Design the bracket that carries a stack light on the end rail of a training bench.

Take the rail's top edge and outer face as datum. The light's axis stands 40 mm inboard of that face. Its foot is a 27 mm seat with a hollow M16 stem reaching 15 mm below it, held by a nut 8 mm high and 24 mm across flats; stem and nut must touch neither the rail nor the worktop, which is level with it. The 5 mm cable leaves through the stem and drops straight down through a half-round notch, 6 mm in radius, in the worktop's edge where it meets the rail, under the light's axis. The rail's outer face has a slot for M5 nuts, 20 mm below its top. A folding table comes up outside, and its edge stops 6 mm from the rail's face.

The light rises 450 mm above its seat, and students will grab it: allow 50 N sideways at the top. 40 a year, indoors.

The stem needs 15 mm under the seat, so I set the shelf's top 16 mm above the rail. The shelf reaches inboard over the light's axis, and a 50 mm leg goes down the rail's outer face. One fold in laser-cut sheet gives both.

A grab of 50 N at the top makes 50 x (450 + 36) = 24 N·m at the two M5 screws. The leg is 60 mm wide; counting the countersinks as lost over their full width, 5 mm sheet sees 155 MPa. At 3 mm it would be 430 MPa, beyond the yield of S355.

The leg leaves only 1 mm to the table's edge, so the screws are countersunk flush, 18 mm either side of the middle. The bend has a 7.5 mm inside radius, 1.5 times the thickness, to keep S355 from cracking. The stem's hole is 16.5 mm. The part is tumbled and zinc plated.

The model, in CadQuery:

```python
"""Light bracket. The pole stands on the origin."""

import cadquery as cq

CLEAR = {2: 2.2, 2.5: 2.9, 3: 3.4, 4: 4.5, 5: 5.5, 6: 6.6, 8: 9, 12: 13}
CART_L = 1160
CASTOR_H = 128
FRAME_H = 590
DECK = CASTOR_H + FRAME_H
BAR = 40  # slotted profile, slot 8
INNER_X = CART_L / 2 - BAR
UPPER_SLOT = DECK - BAR / 2
LIGHT_AT = (INNER_X, 365, DECK + 16)
LIGHT_THREAD = 16
LIGHT_BRACKET, LIGHT_SHEET, LIGHT_BEND = (60, 62, 50), 5, 7.5  # width, shelf, leg; thickness; inside radius
LIGHT_SCREWS = (-18, 18)
LIGHT_SCREW_THREAD = 5

LIGHT_LEG = CART_L / 2 + LIGHT_SHEET - LIGHT_AT[0]  # from the pole to the bracket's outside

width, shelf, leg = LIGHT_BRACKET
inside = LIGHT_LEG - LIGHT_SHEET

bracket = (
    cq.Workplane("XZ")
    .polyline([
        (LIGHT_LEG, -leg),
        (LIGHT_LEG, 0),
        (LIGHT_LEG - shelf, 0),
        (LIGHT_LEG - shelf, -LIGHT_SHEET),
        (inside, -LIGHT_SHEET),
        (inside, -leg),
    ])
    .close()
    .extrude(width / 2, both=True)
)

# the bend
bracket = (
    bracket.edges(cq.selectors.NearestToPointSelector((inside, 0, -LIGHT_SHEET)))
    .fillet(LIGHT_BEND)
    .edges("|Y")
    .edges(">X and >Z")
    .fillet(LIGHT_BEND + LIGHT_SHEET)
)

# the pole's hole in the shelf, the countersunk screws in the leg
bracket = (
    bracket.copyWorkplane(cq.Workplane("XY"))
    .pushPoints([(0, 0)])
    .hole(LIGHT_THREAD + 0.5)
    .copyWorkplane(cq.Workplane("YZ", origin=(LIGHT_LEG, 0, UPPER_SLOT - LIGHT_AT[2])))
    .pushPoints([(y, 0) for y in LIGHT_SCREWS])
    .cskHole(CLEAR[LIGHT_SCREW_THREAD], 2.24 * LIGHT_SCREW_THREAD, 90)
)

result = bracket
```
